Design the wall of the electronics box behind a desktop robot arm's waist. Heights are from the deck it stands on; x is forward from the waist axis.

The circuit board and its parts fill x -162.5 to -102.5, y ±26, up to 24.2 high. At the back the power socket's axis is at y -11, height 16.1, for a plug grip 12 across. The USB socket is at y 7.5, height 15.6, for a plug 10.6 x 8.5. Cables go down through the deck at x -86.

Four M4 screws rise 8 mm from the deck at x -149 and -92, y ±37. Above them, M4 thumb screws hold a 2 mm flat lid and, at the front pair, a cradle for the parked arm, which may press with 90 N. The cradle must fit one way only.

The deck ends at x -169, the waist housing at -64, and bench screws limit y to ±43. Yearly need: 200.

A ring of wall without a floor is enough, since the deck closes it below. I print it standing, in PETG, 2.5 mm thick and 26.5 high, which leaves 2.3 mm over the tallest part. The back wall's inner face lies half a millimetre from the sockets, so the plugs reach home.

Four bosses, 11 mm across, stand on the screw positions and take brass inserts from both ends. Each hole is 9.5 deep, so the two never meet. The bosses blend into the wall and stay inside y ±43.

The windows let the plug grips through: 13 across for power and 13 x 9.5 for USB. The power window is an octagon, whose sloping upper sides print without support.

One front corner is filled in, and a 4 mm peg stands on it at x -76, y 35. It passes through the lid and rises 2 mm above it. With a matching hole on one side only, the cradle can't go on back to front.

The part in build123d (millimetres):

```python
"""Box wall."""

from build123d import *

INSERT_WALL = 1  # the stocked heat-set inserts take a hole this much wider than their thread
LEAD_IN = 0.5
BOX_BACK, BOX_FRONT, BOX_HALF, BOX_BEVEL, BOX_H, BOX_WALL, BOX_BOSS, BOX_BLEND = -165.5, -70, 41, 12.5, 26.5, 2.5, 11, 3
POWER_WINDOW, USB_WINDOW = 13, (13, 9.5)  # for a barrel plug's grip of 12 and a micro USB B overmould of 10.6 x 8.5
PEG_AT, PEG_D, PEG_H, PEG_POST = (-76, 35), 4, 2, 9  # a peg in one corner stands through the lid, so that the cradle fits one way only
THUMB_X, THUMB_Y = (-149, -92), 37
LID_T = 2
BOARD_T = 1.6
STANDOFF = 8
ADAPTER_AT = (-6, 7.5)
USB_Z = 6
JACK_AXIS = 6.5
JACK_Y = -11
UP = (Align.CENTER, Align.CENTER, Align.MIN)
DOWN = (Align.CENTER, Align.CENTER, Align.MAX)
CUT = Mode.SUBTRACT


def both_sides(points):
    """An outline that is symmetric about x, from its upper side."""
    return [(x, -y) for x, y in points] + points[::-1]


def facing(at, way):
    """A place whose z points the given way."""
    return Plane(origin=at, z_dir=way).location


def bore(d, depth):
    """A hole that runs down from each current location."""
    Cylinder(d / 2, depth, align=DOWN, mode=CUT)


BOSSES = [(x, s * THUMB_Y) for x in THUMB_X for s in (-1, 1)]


def box_plan(inset=0):
    with BuildSketch() as plan:
        back, half, bevel = BOX_BACK + inset, BOX_HALF - inset, BOX_BEVEL - 0.6 * inset
        Polygon(*both_sides([(back, half - bevel), (back + bevel, half), (BOX_FRONT - inset, half)]), align=None)
        fillet(plan.vertices(), 1.5)
        with Locations(*BOSSES):
            Circle(BOX_BOSS / 2, mode=CUT if inset else Mode.ADD)
        if inset:
            with Locations((BOX_FRONT, BOX_HALF)):
                RectangleRounded(2 * PEG_POST, 2 * PEG_POST, 2, mode=CUT)
        else:  # the bosses blend into the wall
            offset(amount=BOX_BLEND)
            offset(amount=-BOX_BLEND)
    return plan.sketch


floor = STANDOFF + BOARD_T
with BuildPart() as wall:
    extrude(box_plan(), amount=BOX_H)
    extrude(box_plan(BOX_WALL), amount=BOX_H, mode=CUT)
    with Locations((*PEG_AT, BOX_H)):
        Cylinder(PEG_D / 2, LID_T + PEG_H, align=UP)
    chamfer(wall.edges().sort_by(Axis.Z)[-1], LEAD_IN)
    with Locations(*[facing((x, y, z), (0, 0, way)) for x, y in BOSSES for z, way in ((BOX_H, 1), (0, -1))]):
        bore(4 + INSERT_WALL, 9.5)
    with BuildSketch(Plane.YZ.offset(BOX_BACK)):  # openings for the power and USB plugs
        with Locations((JACK_Y, floor + JACK_AXIS)):
            RegularPolygon(POWER_WINDOW / 2, 8, major_radius=False, rotation=22.5)
        with Locations((ADAPTER_AT[1], floor + USB_Z)):
            RectangleRounded(*USB_WINDOW, 1)
    extrude(amount=BOX_WALL, mode=CUT)

result = wall.part
```
